The screw joins the two blades of hand shears and carries their tension parts. Heights are from the plane where the blades meet. Below it the plain blade turns about the screw in a 4.2 mm bore down to -2.0 mm, followed by a nylon washer, 9 mm across with a 4.3 mm bore, down to -2.8 mm. Above it the comb blade has a 3.2 mm square hole up to 1.2 mm and must not turn on the screw. Two disc springs with 4.2 mm bores fill 1.2 to 2.16 mm and need guiding. A click plate with a 3.25 mm square hole lies at 2.16 to 2.56 mm, or 0.14 mm higher with the springs free. A dial spans 2.7 to 5.7 mm and is tapped M3 × 0.35 from 3.2 to 5.5 mm. The springs pull with up to 84 N, and a jam loads the pivot sideways with about 800 N. The pivot is oiled but not sealed against damp. Yearly need: 3,000.

Everything slides on from one end, so the diameters step down: a 4.16 mm journal, a square 3.16 mm across flats, then an M3 thread. The square's corners are cut to a 4 mm circle. They pass through the plain blade's bore and guide the springs with 0.2 mm of play.

The square runs up to 2.6 mm, through the click plate as set, and still keys about 0.3 mm of it with the springs free. A 1 mm undercut lets the thread finish cleanly; 1.5 mm of thread gives about four turns in the dial.

In a jam the square carries 800 N / 9.8 mm² ≈ 82 MPa in shear. The journal runs under load in damp, so the screw is 420 stainless, turned, milled and hardened, with the journal ground. The flat head is 8.8 mm across, to bear on the washer, and has a 1 mm slot to hold it while the dial goes on.

The part in CadQuery (millimetres):

```python
"""Pivot screw."""

import cadquery as cq

COMB_WEB = 1.2
PLAIN_WEB = 2
SQUARE = 3.2  # keys the screw
BORE_D = 4.2  # runs on the screw's journal
UNDERCUT_W, UNDERCUT_DEPTH = 1, 0.25  # the groove in which the fine thread ends
SPRING_BORE = 4.2
GUIDE_D = SPRING_BORE - 0.2  # the square's corners guide them, with the play of DIN 2093
WASHER_T = 0.8
HEAD_D, HEAD_T, HEAD_CHAMFER, DRIVE_W, DRIVE_DEPTH = 8.8, 1.6, 0.3, 1, 0.7
PIVOT_PLAY = 0.04
JOURNAL_D, FLATS = BORE_D - PIVOT_PLAY, SQUARE - PIVOT_PLAY
HEAD_Z, JOURNAL_Z, SQUARE_Z, SCREW_Z = -PLAIN_WEB - WASHER_T, -0.2, COMB_WEB + 1.4, 5.1
THREAD_D = 3
THREAD_Z = SQUARE_Z + UNDERCUT_W

head = (
    cq.Workplane("XY", origin=(0, 0, HEAD_Z))
    .circle(HEAD_D / 2)
    .extrude(-HEAD_T)
    .faces("<Z")
    .edges()
    .chamfer(HEAD_CHAMFER)
)
drive = cq.Workplane("XY", origin=(0, 0, HEAD_Z - HEAD_T)).box(2 * HEAD_D, DRIVE_W, 2 * DRIVE_DEPTH)

journal = cq.Workplane("XY", origin=(0, 0, HEAD_Z)).circle(JOURNAL_D / 2).extrude(JOURNAL_Z - HEAD_Z)
core = (
    cq.Workplane("XY", origin=(0, 0, HEAD_Z))
    .circle(THREAD_D / 2 - UNDERCUT_DEPTH)
    .extrude(SCREW_Z - HEAD_Z)
)
thread = cq.Workplane("XY", origin=(0, 0, THREAD_Z)).circle(THREAD_D / 2).extrude(SCREW_Z - THREAD_Z)

square = (
    cq.Workplane("XY", origin=(0, 0, JOURNAL_Z))
    .rect(FLATS, FLATS)
    .extrude(SQUARE_Z - JOURNAL_Z)
    .intersect(
        cq.Workplane("XY", origin=(0, 0, JOURNAL_Z)).circle(GUIDE_D / 2).extrude(SQUARE_Z - JOURNAL_Z)
    )
)

result = head.cut(drive).union(journal).union(core).union(thread).union(square)
```
